- The tray of an orbital shaker rides on four columns. This part holds the ball bearing under one column and travels with it round a 3.6 mm circle.
- Datum: top face of the bearing, on its axis; up is positive.
- Bearing: 22 mm outside, 11 mm high. Its outer ring must be held without play in any direction.
- Column, above: a 36 mm flange with its underside at 2.15 mm, and a 21.9 mm spigot that reaches down to the bearing. Three M3 screws on a 29 mm circle come through the flange and end at -4 mm.
- Crank, below: a 15 mm head with its top at -14 mm, and an 11 mm shoulder that rises from it to the bearing.
- Loads: 136 N sideways, 197 N up or down.
- 4 to 40 °C, with condensation.
- Make 8,000 a year.

The outer ring is trapped between a lip below and the column's spigot above. The lip is 2 mm thick and reaches 2 mm under the ring. The screws load it far more than the 197 N does: tightened to 1 N m, each presses with about 1 / (0.2 x 0.003) = 1,670 N, so the lip carries up to 3 x 1,670 + 197 = 5,200 N. Its root then sees 5,200 / (π x 22 x 2) = 38 MPa in shear and, with the force 1 mm from the root, 5,200 x 1 / (π x 22 x 2² / 6) = 113 MPa in bending, together about 130 MPa. 6061-T6 yields at about 240 MPa, so the lip holds. It ends at -13 mm, 1 mm above the crank's head.

The rim stands 2 mm above the bearing. That leaves a gap of 0.15 mm under the column's flange, so the three screws press the spigot onto the ring and not the flange onto the cup.

The bore is 21.98 mm, a press fit of 0.02 mm. Aluminium grows more than the steel ring, but from 20 to 40 °C this costs only about 0.005 mm of it.

With 36 mm outside diameter, each M3 hole has 2 mm of metal on either side. The threads are 8 mm deep, and the screws use 6.

All but the three threaded holes is round, so I turn it from 6061-T6 bar, which keeps the moving mass low.

CAD program (CadQuery, mm):

```python
"""Column cup."""

from math import cos, radians, sin
import cadquery as cq

PITCH = {3: 0.5, 4: 0.7, 5: 0.8, 6: 1, 8: 1.25, 28: 1}
COLUMN_BEARING = (8, 22, 11)
CUP_FIT = 0.02
LEAD_IN = 0.4
CUP_D = 36
CUP_PCD = 29
CUP_LIP = 2
CUP_SCREWS = [(CUP_PCD / 2 * cos(radians(a)), CUP_PCD / 2 * sin(radians(a))) for a in (90, 210, 330)]


def section(*corners):
    """An outline of (radius, height) corners, to be revolved about z."""
    return cq.Workplane("XZ").polyline(corners).close()


def tapped(d, depth):
    """A blind thread down from z = 0, drilled three pitches deeper."""
    core, deep = (d - PITCH[d]) / 2, depth + 3 * PITCH[d]
    return section(
        (0, 0), (d / 2, 0), (d / 2, -depth), (core, -depth), (core, -deep), (0, -deep - 0.6 * core)
    ).revolve(360, (0, 0, 0), (0, 1, 0))


def cup_bore():
    """About the top of the bearing."""
    r, lip, w = (COLUMN_BEARING[1] - CUP_FIT) / 2, COLUMN_BEARING[1] / 2 - 2, COLUMN_BEARING[2]
    return [(lip, -w - CUP_LIP), (lip, -w), (r, -w), (r, CUP_LIP - LEAD_IN), (r + LEAD_IN, CUP_LIP)]


cup = section(
    *cup_bore(), (CUP_D / 2, CUP_LIP), (CUP_D / 2, -COLUMN_BEARING[2] - CUP_LIP)
).revolve(360, (0, 0, 0), (0, 1, 0))
for x, y in CUP_SCREWS:
    cup = cup.cut(tapped(3, 8).translate((x, y, CUP_LIP)))

result = cup
```
